Two parallel rods on a robot's arm end in ball-jointed eyes that share one pin. This part keeps the two eyes apart on the pin.

From the middle of the pair, along the pin:
- The pin is 8 mm in diameter. It isn't tightened against the parts that sit on it.
- The balls are 12 mm wide and centred at −13 and +13 mm. Their flat end faces are 10.4 mm across.
- The eyes round them are 24 mm across and 9 mm wide, with a mouth of 13 mm. They must stay free to tilt a few degrees.
- The rods' pull goes from ball to pin. Only slight side loads reach this part.
- Open to rain. 30 a year.

The balls' inner faces lie at −7 and +7 mm, so the spacer is a sleeve 14 mm long. A bore of 8.2 mm slides over the pin by hand.

The outside diameter is the real choice. The eyes' faces stand only 1.5 mm beyond the spacer's ends. A sleeve as wide as the eyes, 24 mm, would stop them after about 7° of tilt. At 11 mm it stays inside the eyes' 13 mm mouths.

Chamfers of 0.5 mm break the edges inside and outside. The ring that bears on each ball runs from 9.2 to 10 mm across, which lies fully on the ball's 10.4 mm face. It is narrow, but there is no clamping force and little side load.

So aluminium is enough. The sleeve is turned, bored and parted off from bar in one go, and anodised against weather.

The model, in FreeCAD:

```python
"""Middle rod spacer. z runs along the pin; z = 0 is the spacer's end at -7 mm from the middle of the pair."""

import FreeCAD as App
import Part
from FreeCAD import Vector

LEAD_IN = 0.5
ROD_X = 13

diameter = 11
bore = 8.2
length = 2 * (ROD_X - 6)

tube = Part.makeCylinder(diameter / 2, length).cut(Part.makeCylinder(bore / 2, length))
tube = tube.makeChamfer(LEAD_IN, [e for e in tube.Edges if isinstance(e.Curve, Part.Circle)])

result = tube
Part.show(result)
```
